A robot's waist cables roll in a U-shaped loop round a fixed pedestal. I need the piece that carries the loop's upper leg at the rear, so that it doesn't sag. Take the waist axis and the floor as datum. The leg is a sleeved bundle 29 mm thick on a 130 mm radius, its underside at 198 mm when straight. It slides as the waist turns and puts up to 5 N on either end of the support. The clip that holds it to the turning column sweeps over the support too, and its lowest point is at 196 mm.

The base offers a flat pad at 188 mm height, 28 mm wide, from 98.5 to 148.5 mm behind the axis. It has two M4 threads 8 mm deep, 8 mm either side of the centreline and 105 mm back. The pedestal's radius is 85 mm, and a wall stands behind at 153 mm. The loop's bend needs everything more than 65° from the rear centreline. Air reaches 55 °C. We build 1,200 robots a year, one piece in each.

The bundle needs a smooth floor just under it, over as much of the rear as its bend leaves free. A flat ring sector does that, routed from ABS sheet with no mould. A laser would melt the edges of sheet this thick, and burning ABS gives off hydrogen cyanide. ABS is kind to the sleeve and stands 55 °C.

It spans 120°, 60° each side, inside the 65° limit. Its radii are 97 and 150 mm. The bundle covers 115.5 to 144.5, so it stays on the shelf with 5 mm to spare outside, and the shelf clears the wall by 3 mm.

The sheet is 6 mm thick, which puts its top at 194 mm, 4 mm below the straight bundle and 2 mm below its clip. Each end overhangs the pad by about 115 mm. With 5 N there it sags between 1 and 2 mm; 3 mm sheet would sag eight times as much.

Two 4.5 mm holes match the threads. They lie inboard, so the screw heads stay clear of the bundle. The corners are rounded to 10 mm. The sleeve rubs over the top edges at both ends with up to 5 N, and square ones would scrape it. They are rounded to 2 mm, all round, which leaves 3.5 mm of flat outside the bundle.

The model, in CadQuery:

```python
"""Loop shelf. The origin is on the waist axis at the shelf's underside, 188 mm above the floor; y points to the rear."""

import math

import cadquery as cq


class SHELF:
    """The named sizes of the shelf."""

    radii = (97, 150)
    arc = 120
    middle = 90
    sheet = 6
    edge = 2
    screws = (8, 105)


BOTH = (1, -1)
CLEARANCE = {3: 3.4, 4: 4.5, 5: 5.5, 6: 6.6, 8: 9.0, 10: 11.0, 16: 18.0}
SHELF_SCREWS = [(side * SHELF.screws[0], SHELF.screws[1]) for side in BOTH]


def polar(radius, angle):
    """The point at a radius and an angle in degrees."""
    return radius * math.cos(math.radians(angle)), radius * math.sin(math.radians(angle))


def sector(sizes):
    """A part of a ring with rounded corners."""
    inside, outside = sizes.radii
    start, end = sizes.middle - sizes.arc / 2, sizes.middle + sizes.arc / 2
    return (
        cq.Workplane("XY")
        .moveTo(*polar(inside, start))
        .lineTo(*polar(outside, start))
        .threePointArc(polar(outside, sizes.middle), polar(outside, end))
        .lineTo(*polar(inside, end))
        .threePointArc(polar(inside, sizes.middle), polar(inside, start))
        .close()
        .extrude(sizes.sheet)
        .edges("|Z")
        .fillet(10)
    )


shelf = (
    sector(SHELF)
    .faces(">Z")
    .edges()
    .fillet(SHELF.edge)  # the sleeve rubs over the top edges
    .faces(">Z")
    .workplane(origin=(0, 0, 0))
    .pushPoints(SHELF_SCREWS)
    .hole(CLEARANCE[4])
)

result = shelf
```
